Mount a gear on a small servo motor that rolls a robot's forearm. The shaft is 11 mm across, with a key 4 mm wide that stands 1.5 mm proud. It has a shoulder 6 mm from the motor's face, ends at 33 mm, and has an M4 thread in its end.

The mating gear has 76 teeth of module 1, at 20°. Its axis is 61 mm away, and its teeth lie from 23 to 33 mm in front of the motor's face. Between the two is a 20 mm thick aluminium wall with a 50 mm bore, in which the motor is centred. Motor and gear go in together from behind, through that bore.

Peak torque is 1.8 N·m, reversing, at up to 4,820 rpm in grease. A 50:1 reducer follows. 400 a year, please.

From the centre distance, 2 × 61 − 76 = 46 teeth. That makes 48 mm over the tips, which passes the 50 mm bore with 1 mm all round, so motor and pinion come out together from behind.

A plain hub, 20 mm across and 16 mm long, carries the teeth through the wall. They start 22 mm from the motor's face and are 12 mm wide, 1 mm past the mating gear at each end, so small errors in depth do not matter. The pinion ends 1 mm beyond the shaft, so a washer and the end screw clamp it against the shoulder.

The load is small: 1.8 N·m at 23 mm is 78 N. Speed and reversing call for hard teeth, so it is 16MnCr5, turned, hobbed, broached for the key and case hardened, with the bore ground last. The keyway leaves 2.4 mm of hub wall at its corners.

The model, in CadQuery:

```python
"""J4 pinion, for the motor that rolls the forearm. z = 0 is the hub's end on the shaft's shoulder, 6 mm in front of the motor's face; +Z points away from the motor."""

import math
import cadquery as cq

LEAD_IN = 0.5
BACKLASH = 0.06  # of the module, off each tooth's thickness; the 50:1 reducer that follows divides the play


def tip(module, teeth):
    return module * (teeth + 2)


def polar(r, angle):
    return r * math.cos(math.radians(angle)), r * math.sin(math.radians(angle))


WRIST_MOTOR_SHAFT = 11
WRIST_MOTOR_KEY = (4, 1.5)  # width, proud
J4_PINION = (1, 46)  # module, teeth
J4_PINION_BLANK = [(20, 16), (tip(*J4_PINION), 12)]  # steps (diameter, length) from z = 0 up


def gear_outline(module, teeth, z):
    """Involute teeth of 20 degrees; one tooth is centred on +X."""
    pitch_r, step = module * teeth / 2, 360 / teeth
    base_r, root_r, tip_r = pitch_r * math.cos(math.radians(20)), pitch_r - 1.25 * module, tip(module, teeth) / 2

    def unwound(r):
        return math.degrees(math.tan(math.acos(base_r / r)) - math.acos(base_r / r))

    half_tooth = step / 4 - math.degrees(BACKLASH / teeth) + unwound(pitch_r)
    radii = [root_r + (tip_r - root_r) * t for t in (0, 0.15, 0.4, 0.7, 1)]
    foot = half_tooth - unwound(root_r)
    outline = cq.Workplane("XY", origin=(0, 0, z))
    for middle in (k * step for k in range(teeth)):
        a, b = [[polar(r, middle + way * (half_tooth - unwound(r))) for r in radii] for way in (-1, 1)]
        outline = (
            outline.spline(a)
            .threePointArc(polar(tip_r, middle), b[-1])
            .spline(b[::-1])
            .threePointArc(polar(root_r, middle + step / 2), polar(root_r, middle + step - foot))
        )
    return outline.close()


def keyway_reach(d, proud):
    return d / 2 + proud + 0.3


(hub_d, hub_length), (_, face_width) = J4_PINION_BLANK
end = hub_length + face_width
bore_r = WRIST_MOTOR_SHAFT / 2
key_width, key_proud = WRIST_MOTOR_KEY

hub = cq.Workplane("XY").circle(hub_d / 2).extrude(hub_length).faces("<Z").edges().chamfer(LEAD_IN)
teeth = gear_outline(*J4_PINION, hub_length).extrude(face_width)

bore = (
    cq.Workplane("XZ")
    .polyline([
        (0, 0),
        (bore_r + LEAD_IN, 0),
        (bore_r, LEAD_IN),
        (bore_r, end - LEAD_IN),
        (bore_r + LEAD_IN, end),
        (0, end),
    ])
    .close()
    .revolve(360, (0, 0), (0, 1))
)
keyway = cq.Workplane("XY").box(
    keyway_reach(WRIST_MOTOR_SHAFT, key_proud), key_width, end, centered=(False, True, False)
)

result = teeth.union(hub).cut(bore).cut(keyway)
```
